The base carries a small robot arm on a machine table. Datum: shoulder axis (x across, y back), table level.

- Table: M8 at x ±60, y −40 and 80; 6 mm dowels at x ±60, y 20.
- Top, at 164: shoulder drive with an 84 mm spigot, 6 long; eight M4 (from 0°) and a 4 mm dowel (at −67.5°) on 49 radius. Its motor, 79 across corners, hangs down to 66.
- M10 stop screws at (±34.4, 66.6) take more than 17 kN sideways in an overrun. M32 cable gland at (0, 110).
- Back, at y 134: plates on M4 at x ±40, heights 34, 54, 98, 142. Wiring 64 wide, heights 16 to 137, draws out there.
- Underneath: a 3 mm cover plate on M3 at x ±39, y 10 and 106.
- M4 earth screw at (−25, 101, 127), reached from behind.

The arm tips it with 40 N m. Dry room. 1,200 a year; no die over €40,000.

A hollow box with three machined sides suits a casting: A356 in a gravity die, parted down the middle, with outer faces leaning 1° along the pull. The room inside opens downward, but bosses for the cover plate's screws jut into the opening, so no steel core could be drawn. A sand core makes it, held by prints through the foot, top and back.

The column's wall is 7 mm and its 42.5 mm inner radius leaves 3 mm round the motor's corners. The top is 8 mm thick. Under each stop screw a 20 mm boss reaches 18 mm further down, so that the M10 thread has full depth.

The foot is 9 mm thick. Its middle, 92 wide, is relieved by 1.5 mm, so it stands on two machined strips under the bolts, and a bulge of up to 0.3 mm in the table between them cannot rock it. A twisted table still can, so a gap under a strip is shimmed before its bolt is tightened. The cover plate lies in a recess 5 deep, which keeps it off the table; its screws' button heads, 1.65 high, come lowest and end 5 − 3 − 1.65 = 0.35 mm above it. Machined faces carry 1 to 2 mm of stock.

CAD program (CadQuery, mm):

```python
"""Base."""

import math
import cadquery as cq


def circle(radius, count, start=0.0, at=(0, 0)):
    """Evenly spaced points on a bolt circle."""
    turns = [math.radians(start + 360 * k / count) for k in range(count)]
    return [(at[0] + radius * math.cos(a), at[1] + radius * math.sin(a)) for a in turns]


def left_right(*points):
    return [(side * x, y) for x, y in points for side in (1, -1)]


def slope(degrees):
    return math.tan(math.radians(degrees))


J1_RANGE = 132
BUFFER_MARGIN = 2
PITCH = {3: 0.5, 4: 0.7, 5: 0.8, 6: 1.0, 8: 1.25, 10: 1.5}
CLEAR = {3: 3.4, 4: 4.5, 5: 5.5, 6: 6.6, 8: 9}
DRILL_POINT = 140
STOCK = 1.5  # on cast faces that are machined
CAST_FILLET = 3
LEAD_IN = 0.5
DOWEL_TIGHT = 3.98
BASE_Z = 164
COLUMN_R, FLARE_R, FLARE_Z = 49.5, 54.5, (128, 153)
BASE_WALL, BASE_ROOF = 7, 8
BASE_REAR = 134
FOOT_W, FOOT_FRONT, FOOT_H, FOOT_FILLET, FOOT_SWEEP, FOOT_EDGE = 140, 54, 9, 4, 6, 1.5
RELIEF_W, RELIEF_H = 92, 1.5
FOOT_BOLTS = left_right((60, -40), (60, 80))  # 4 x M8 on a 120 mm square
SPOT_D, SPOT_Z = 17, 7
FOOT_DOWELS = left_right((60, 20))  # 6 H7 from below
BOTTOM_Z, BOTTOM_R = 5, 45.5
BOTTOM_SCREWS = left_right((39, 10), (39, 106))
WINDOW_W, WINDOW_Z = 68, (12, 144)
REAR_SCREWS, DRAWER_SCREWS = left_right((40, 54), (40, 98), (40, 142)), left_right((40, 34))
BASE_EARTH, EARTH_LUG_DEPTH, EARTH_SEAT_D = (25, 127), 33, 16  # a lug inside, reached through the window
BASE_GLAND = (0, 110)
J1_LUG_R, J1_LUG_LENGTH = 71, 24
J1_STOP_SCREW, J1_STOP_THREAD, J1_STOP_BUFFER, J1_STOP_BOSS = 10, 18, 24, 20
J1_STOP_R = math.hypot(J1_LUG_R, (J1_LUG_LENGTH + J1_STOP_BUFFER) / 2)
J1_STOP_ANGLE = J1_RANGE + BUFFER_MARGIN + math.degrees(math.acos(J1_LUG_R / J1_STOP_R))
BASE_STOPS = left_right(*circle(J1_STOP_R, 1, J1_STOP_ANGLE - 90))
SPIGOT_D = 84
TOP_PLATE_SCREWS = circle(49, 8)
TOP_PLATE_DOWEL = circle(49, 1, -67.5)
GLAND_THREAD = 32


def turned(profile, points=((0, 0),), on="XY"):
    """A profile of (radius, height) revolved about each point."""
    shape = cq.Workplane("XZ").polyline(profile).close().revolve(360, (0, 0, 0), (0, 1, 0)).val()
    return cq.Workplane(on).pushPoints(points).eachpoint(lambda loc: shape.moved(loc), True)


def cylinders(points, d, z0, z1, on="XY"):
    return cq.Workplane(on).workplane(offset=z0).pushPoints(points).circle(d / 2).extrude(z1 - z0)


def seat(point, d, mouth, floor, lead=LEAD_IN):
    """A bore with a lead-in chamfer at its mouth."""
    way = math.copysign(lead, floor - mouth)
    return turned([(0, mouth), (d / 2 + lead, mouth), (d / 2, mouth + way), (d / 2, floor), (0, floor)], [point])


def blind(points, d, core, mouth, end, extra, on="XY"):
    """A hole of d from mouth to end; the drill goes further by extra and leaves its point."""
    way = math.copysign(1, end - mouth)
    floor = end + way * extra
    return turned([(0, mouth), (d / 2, mouth), (d / 2, end), (core / 2, end), (core / 2, floor),
                   (0, floor + way * core / 2 / slope(DRILL_POINT / 2))], points, on)


def tapped(points, size, mouth, end, on="XY"):
    return blind(points, size, size - PITCH[size], mouth, end, 3 * PITCH[size], on)


def reamed(points, d, mouth, end):
    return blind(points, d, d - 0.2, mouth, end, 1)


def block(x, y, z):
    return (cq.Workplane("XY").box(x[1] - x[0], y[1] - y[0], z[1] - z[0], centered=False)
            .translate((x[0], y[0], z[0])))


def d_plan(radius, rear, z=0.0):
    """The base's plan: round in front, square behind."""
    return (cq.Workplane("XY", origin=(0, 0, z))
            .moveTo(-radius, 0).threePointArc((0, -radius), (radius, 0))
            .lineTo(radius, rear).lineTo(-radius, rear).close())


ORIGIN = [(0, 0)]
REAR = cq.Plane((0, BASE_REAR, 0), (-1, 0, 0), (0, 1, 0))  # the base's back face, seen from behind


def base_skin():
    """The outside as cast, parted on x = 0."""
    half, rear, rise = FOOT_W / 2, BASE_REAR + STOCK, slope(1) * FOOT_W / 2
    skin = (
        cq.Workplane("XZ", origin=(0, -(FOOT_FRONT + 10), 0))
        .polyline([(0, -10), (half, -10), (half, FOOT_H), (0, FOOT_H + rise)]).close()
        .extrude(-(FOOT_FRONT + rear + 30))
        .union(d_plan(COLUMN_R, rear + 20).extrude(BASE_Z + 10))
        .intersect(block((0, FOOT_W), (-FOOT_W, 2 * FOOT_W), (-FOOT_W, 2 * FOOT_W)))
    )
    skin = skin.edges().filter(
        lambda e: FOOT_H < e.Center().z < FOOT_H + rise and 1 < e.Center().x < COLUMN_R + 1
        and -COLUMN_R < e.Center().y < rear
    ).fillet(FOOT_FILLET)
    flare = (
        cq.Workplane("XZ").moveTo(COLUMN_R - 0.1, FLARE_Z[0])
        .spline([(FLARE_R, FLARE_Z[1])], tangents=[(0.08, 1), (0, 1)], includeCurrent=True)
        .lineTo(FLARE_R, BASE_Z + 10).lineTo(0, BASE_Z + 10).lineTo(0, FLARE_Z[0]).close()
        .revolve(360, (0, 0, 0), (0, 1, 0))
    )
    skin = skin.union(flare)
    # every face that runs along the pull leans 1 degree
    sections = []
    for x, lean in ((0, rise), (half + 1, 0)):
        low, high = -STOCK + 0.5 - lean, BASE_Z + STOCK - 0.5 + lean
        front, back = rise - FOOT_FRONT - 0.5 - lean, rear - 0.5 + lean
        sections.append(cq.Wire.makePolygon(
            [cq.Vector(x, front, low), cq.Vector(x, back, low), cq.Vector(x, back, high), cq.Vector(x, front, high)],
            close=True))
    skin = skin.intersect(cq.Workplane(obj=cq.Solid.makeLoft(sections, True)))
    # the foot's front sweeps back along each pad
    skin = skin.cut(
        cq.Workplane("XY", origin=(0, 0, -FOOT_H))
        .polyline([(RELIEF_W / 2, -FOOT_FRONT), (half, -FOOT_FRONT), (half, FOOT_SWEEP - FOOT_FRONT)]).close()
        .extrude(3 * FOOT_H)
    )
    skin = skin.edges().filter(
        lambda e: e.Center().x > half - 0.1 and e.Center().y < 1 + FOOT_SWEEP - FOOT_FRONT and e.Length() < 2 * FOOT_H
    ).fillet(FOOT_FILLET)
    tread = skin.faces().filter(lambda f: f.normalAt().z > 0.99 and f.Center().z < 2 * FOOT_H)
    skin = tread.edges().filter(
        lambda e: e.Center().x > half - 0.1
        or (e.Center().x > 1 and e.Center().y < FOOT_SWEEP + FOOT_FILLET - FOOT_FRONT)
    ).fillet(FOOT_EDGE)
    return skin.mirror("YZ", union=True)


def base_core(prints=5):
    """The sand core: the room inside, with its prints through foot, roof and back."""
    inside, ceiling = COLUMN_R - BASE_WALL, BASE_Z - BASE_ROOF
    core = (
        d_plan(inside, BASE_REAR - BASE_ROOF, -prints).extrude(ceiling + prints)
        .edges("|Z and >Y").fillet(CAST_FILLET + 1)
        .faces(">Z").edges().fillet(CAST_FILLET)
    )
    for points, d, z0, z1 in ((BOTTOM_SCREWS, 12, -prints, 14),
                              (BASE_STOPS, J1_STOP_BOSS, ceiling - J1_STOP_THREAD, ceiling)):
        core = core.cut(
            cq.Workplane("XY", origin=(0, 0, z0))
            .pushPoints([(math.copysign(abs(x) + 6, x), y) for x, y in points])
            .slot2D(12 + d, d).extrude(z1 - z0)
        )
    # round the bosses of the stops
    core = core.edges().filter(
        lambda e: abs(e.Center().x) > inside - 2
        and abs(e.Center().y - BASE_STOPS[0][1]) < J1_STOP_BOSS / 2 + 1
        and e.Center().z > ceiling - J1_STOP_THREAD - 1
    ).fillet(1.5)
    core = core.union(cylinders(ORIGIN, SPIGOT_D - 2 * STOCK - 1, ceiling - 5, BASE_Z + prints))
    window = block((-WINDOW_W / 2, WINDOW_W / 2), (BASE_REAR - BASE_ROOF - 2, BASE_REAR + prints), WINDOW_Z)
    core = core.union(window.edges("|Y").fillet(6))
    earth_lug = (
        cq.Workplane(REAR).workplane(offset=1 - EARTH_LUG_DEPTH)
        .pushPoints([(BASE_EARTH[0] + 10, BASE_EARTH[1])]).slot2D(20 + 12, 12).extrude(-13)
    )
    return core.cut(earth_lug)


base = (
    base_skin()
    .cut(base_core())
    .intersect(block((-FOOT_W, FOOT_W), (-FOOT_W, BASE_REAR), (0, BASE_Z)))
    # underside: two pads, and the seat of the bottom plate
    .cut(block((-RELIEF_W / 2, RELIEF_W / 2), (-FOOT_W, BASE_REAR), (0, RELIEF_H)))
    .cut(d_plan(BOTTOM_R, BASE_REAR - 5).extrude(BOTTOM_Z).edges("|Z and >Y").fillet(7))
    .cut(tapped(BOTTOM_SCREWS, 3, BOTTOM_Z, BOTTOM_Z + 7))
    .cut(cylinders(FOOT_BOLTS, CLEAR[8], 0, SPOT_Z))
    .cut(cylinders(FOOT_BOLTS, SPOT_D, SPOT_Z, 2 * FOOT_H))
    .cut(reamed(FOOT_DOWELS, 6, 0, 5))
    # top: seat of the J1 drive, stops and conduit gland
    .cut(seat((0, 0), SPIGOT_D, BASE_Z, BASE_Z - BASE_ROOF - 3))
    .cut(tapped(TOP_PLATE_SCREWS, 4, BASE_Z, BASE_Z - 10))
    .cut(reamed(TOP_PLATE_DOWEL, DOWEL_TIGHT, BASE_Z, BASE_Z - 6))
    .cut(tapped(BASE_STOPS, J1_STOP_SCREW, BASE_Z, BASE_Z - J1_STOP_THREAD))
    .cut(cylinders([BASE_GLAND], GLAND_THREAD, BASE_Z - BASE_ROOF - 1, BASE_Z))
    .cut(tapped(REAR_SCREWS + DRAWER_SCREWS, 4, 0, -10, REAR))
    .cut(cylinders([BASE_EARTH], EARTH_SEAT_D, -EARTH_LUG_DEPTH, 2 - EARTH_LUG_DEPTH, REAR))
    .cut(tapped([BASE_EARTH], 4, -EARTH_LUG_DEPTH, -EARTH_LUG_DEPTH - 7.5, REAR))
)

result = base
```
